In a 300 kN busbar shear, a cylinder pushes a bottom plate down, and two columns pull the blade's beam after it. Design the column. Heights are from the top of the bottom plate.

- Bottom plate: 50 mm thick, with a 48 mm bore, chamfered 3 mm at its top.
- Beam: from 406 to 470 mm, also with a 48 mm bore, chamfered 3 mm at its underside. It must stay parallel to the plate.
- At both outer faces: a spring washer 7 mm thick and an M42 nut 34 mm high.
- Guides: bronze bushes of 60 mm bore in a fixed block, which lies from 265 to 345 mm with the frame raised. The frame moves down 36 mm.
- Load: half of 300 kN, so up to 150 kN of pull in a cut. Plate and beam bend a little and tilt the column's ends.
- Surroundings: grease, copper dust and chips.
- Make 400 a year.

This is a tie rod that also has to slide. I make it from 42CrMo4, which yields at 650 MPa, and turn it. The running surface is then induction hardened, ground and hard chromed, because copper dust gets into the grease.

- **Body:** 59.95 mm finished, which leaves 0.05 mm in the bushes. Its shoulders lie 406 mm apart. Both columns have the same length there, so the beam stays parallel to the plate.
- **Necks:** 47.95 mm, a close fit in the bores. A 3 mm fillet at each shoulder eases the bending that the tilting ends bring in.
- **Threads:** M42, with a relief 9 mm long and 35.6 mm across. This is the thinnest section: 150,000 / 995 mm² = 151 MPa. The relief ends 2 mm inside the plate or beam, so the nut finds full thread.
- **Ends:** each tip stands 3 mm out of its nut, which makes the column 608 mm long. Centre holes hold it for turning and grinding.

The model, in build123d:

```python
"""Shear column. z = 0 is the top of the fixed block with the frame raised, 345 mm above the top of the bottom plate."""

from collections import namedtuple
from build123d import *

SIDES = (-1, 1)
COLUMN_NUT_H = 34
COLUMN_WASHER = (43.5, 68.2, 7)
RUNNING = 0.05
CHROME = 0.02
COLUMN_D = 60
COLUMN_NECK = 48
COLUMN_THREAD = 42
COLUMN_RELIEF = (35.6, 9)
COLUMN_RELIEF_R = 2
COLUMN_TIP = 3
NECK_FILLET, COLUMN_CENTRE = 3, (8, 4)  # the bores of plate and beam are chamfered as far for it; the centre hole in each tip
Press = namedtuple("Press", "x y span length beam block plate")  # beam, block, plate: underside and top
SHEAR_PRESS = Press(108, 248, 260, 340, (61, 125), (-80, 0), (-395, -345))
CUT = Mode.SUBTRACT
FROM_FOOT = (Align.CENTER, Align.CENTER, Align.MIN)


def rod(d, z0, z1, places=(Location(),), mode=Mode.ADD):
    with Locations(*[place * Pos(0, 0, min(z0, z1)) for place in places]):
        Cylinder(d / 2, abs(z1 - z0), align=FROM_FOOT, mode=mode)


def hole(d, z0, z1, places=(Location(),)):
    rod(d, z0, z1, places, CUT)


def outline(corners):
    """A sketch through corners (u, v), or (u, v, radius) where they are rounded."""
    with BuildSketch() as sketch:
        with BuildLine():
            Polyline(*[corner[:2] for corner in corners], close=True)
        make_face()
        for u, v, radius in (corner for corner in corners if len(corner) == 3):
            fillet(sketch.vertices().sort_by_distance((u, v, 0))[0], radius)
    return sketch.sketch


def turned(corners, mode=Mode.ADD):
    """An outline (radius, z) revolved about z."""
    revolve(Plane.XZ * outline(corners), Axis.Z, mode=mode)


def groove(floor, z, width, *radius):
    """A groove round the outside, from z upward, or downward if its width is negative; a radius rounds the corners of its floor."""
    turned([(floor / 2, z, *radius), (floor, z), (floor, z + width), (floor / 2, z + width, *radius)], CUT)


def column_ends(press):
    """For the foot and the head: the way outward, the shoulder, the end of the neck, and the tip."""
    return [(way, inner, outer - way * (COLUMN_RELIEF[1] + 2), outer + way * (COLUMN_WASHER[2] + COLUMN_NUT_H + COLUMN_TIP)) for way, (inner, outer) in zip(SIDES, (press.plate[::-1], press.beam))]


press = SHEAR_PRESS

r, neck, thread = (COLUMN_D - RUNNING) / 2 - CHROME, (COLUMN_NECK - RUNNING) / 2, COLUMN_THREAD / 2
foot, head = ([(r, shoulder - 2 * way), (r - 0.5, shoulder), (neck, shoulder, NECK_FILLET), (neck, end - way), (neck - 0.5, end), (thread, end), (thread, tip - 3 * way), (thread - 3, tip), (0, tip)]
              for way, shoulder, end, tip in column_ends(press))
with BuildPart() as column:  # 150 kN pull: 151 MPa in the reliefs; 83 in the necks, and up to 190 of bending from plate and beam
    turned(foot[::-1] + head)
    for way, _, end, tip in column_ends(press):
        groove(COLUMN_RELIEF[0], end, way * COLUMN_RELIEF[1], COLUMN_RELIEF_R)
        hole(COLUMN_CENTRE[0], tip, tip - way * COLUMN_CENTRE[1])

result = column.part
```
